The crane's carriage is a welded cross with four arms round a hub, and each arm hangs from a pad on its top. This is the arm's upper member.

Datum: the hub's axis and its top plane, with which your part is flush. It starts at the hub's outside, 150 in diameter, and ends at a tip plate 44 wide whose inner face is at 724. The pad, 100 long, sits on it centred at 500. A 3 mm web lies against each flank. The webs are open from 105 to 430, so there the upper and lower members carry everything alone. Webs and openings will follow your section. The arm is 200 deep at the hub.

The pad pulls or pushes with up to 3.5 kN. We build 240 arms a year.

Where the webs are open, this member bends as well as carrying thrust, so it is a closed tube: 30 wide, 40 high, 4 wall, in S355.

Across the opening it takes half the shear: 1.75 kN x 162 mm on 4620 mm³ is 61 MPa. The arm's bending adds 3.5 kN x 425 mm over a depth of 160, or 9.3 kN on 475 mm²: 20 MPa. About 80 MPa in all leaves the arm stiff, which the tool at the end of a long boom needs.

With a web on each flank the width comes to 36, leaving 4 on either side of the tip plate for the weld.

The tube is sawn square to 649, the distance from hub to tip plate. Against the round hub that leaves 1.5 mm at the edges, which the weld fills, so no shaped cut is needed.

The model, in FreeCAD:

```python
"""Top chord, along x from the hub's outside. The origin is the middle of the section there: 75 from the hub's axis and 20 under its top plane."""

import FreeCAD as App
import Part
from FreeCAD import Vector

CROSS_R = 730
CHORD_W, CHORD_H, CHORD_WALL, CHORD_R = 30, 40, 4, 5
TIP_PLATE = (44, 108, 6)
HUB_D = 150
CHORD_L = CROSS_R - TIP_PLATE[2] - HUB_D / 2


def rounded_bar(length, width, height, radius):
    bar = Part.makeBox(length, width, height, Vector(0, -width / 2, -height / 2))
    long_edges = [e for e in bar.Edges if abs(e.CenterOfMass.x - length / 2) < 0.01]
    return bar.makeFillet(radius, long_edges)


def box_section(length, width, height, wall, radius):
    outside = rounded_bar(length, width, height, radius)
    inside = rounded_bar(length, width - 2 * wall, height - 2 * wall, radius - wall)
    return outside.cut(inside)


chord = box_section(CHORD_L, CHORD_W, CHORD_H, CHORD_WALL, CHORD_R)

result = chord
Part.show(result)
```
